A short fixed ladder leads from a crane's walkway up to its end carriage, and this is the side member, two to a ladder. Take the datum where the ladder's centre line meets the deck. In front of it an upright steel plate stands 120 mm away and 116 mm high; the carriage's top edge is 143 mm away and 1,048 mm up. Four round rungs of 25 mm, 400 mm long, meet the member's inner face at 262 mm steps, the last one level with the carriage top. A climber may pull back with 500 N on each side at the top. The yearly number is 180.

The ladder can be fixed only at the deck and at the low plate in front, so each side is a cantilever. I cut it from 8 mm S235 plate, because a cut profile can widen where the moment grows and needs no separate bracket.

The foot is 150 mm wide and reaches forward to the upright plate. It is welded there over the full 116 mm, as well as to the deck. From there it tapers to 60 mm at half height and runs straight to 1,078 mm, 30 mm above the top rung's centre.

At the end of the taper the pull gives 500 N × 509 mm = 255 N m. The 60 x 8 section has 4,800 mm³, so 53 MPa. The rungs butt against the flat face and are welded, so the member has no holes. One profile serves left and right.

CAD program (build123d, mm):

```python
"""End stringer. From the walkway up to an end carriage; its foot leans on the girder's end plate.

Drawn flat: x runs forward to that plate and y up from the deck; z = 0 is the middle of the thickness, 204 mm beside the ladder's centre line.
"""

from build123d import *

GIRDER_BOTTOM = 260
DECK_T = 4
TOE_Z = (200, 380)
WALK_TOP = GIRDER_BOTTOM + DECK_T
STRINGER = (60, 8)
END_LADDER_FOOT = 120
CAR_Z = (120, 1300)
CAR_FLANGE = 12


def shaped_plate(corners, thickness, holes=()):
    with BuildPart() as part:
        with BuildSketch():
            with BuildLine():
                Polyline(*corners, close=True)
            make_face()
            for x, y, d in holes:
                with Locations((x, y)):
                    Circle(d / 2, mode=Mode.SUBTRACT)
        extrude(amount=thickness / 2, both=True)
    return part.part


END_LADDER_H = CAR_Z[1] + CAR_FLANGE - WALK_TOP

half, top = STRINGER[0] / 2, END_LADDER_H + STRINGER[0] / 2

result = shaped_plate([(-half, 0), (END_LADDER_FOOT, 0), (END_LADDER_FOOT, TOE_Z[1] - WALK_TOP), (half, top / 2), (half, top), (-half, top)], STRINGER[1])
```
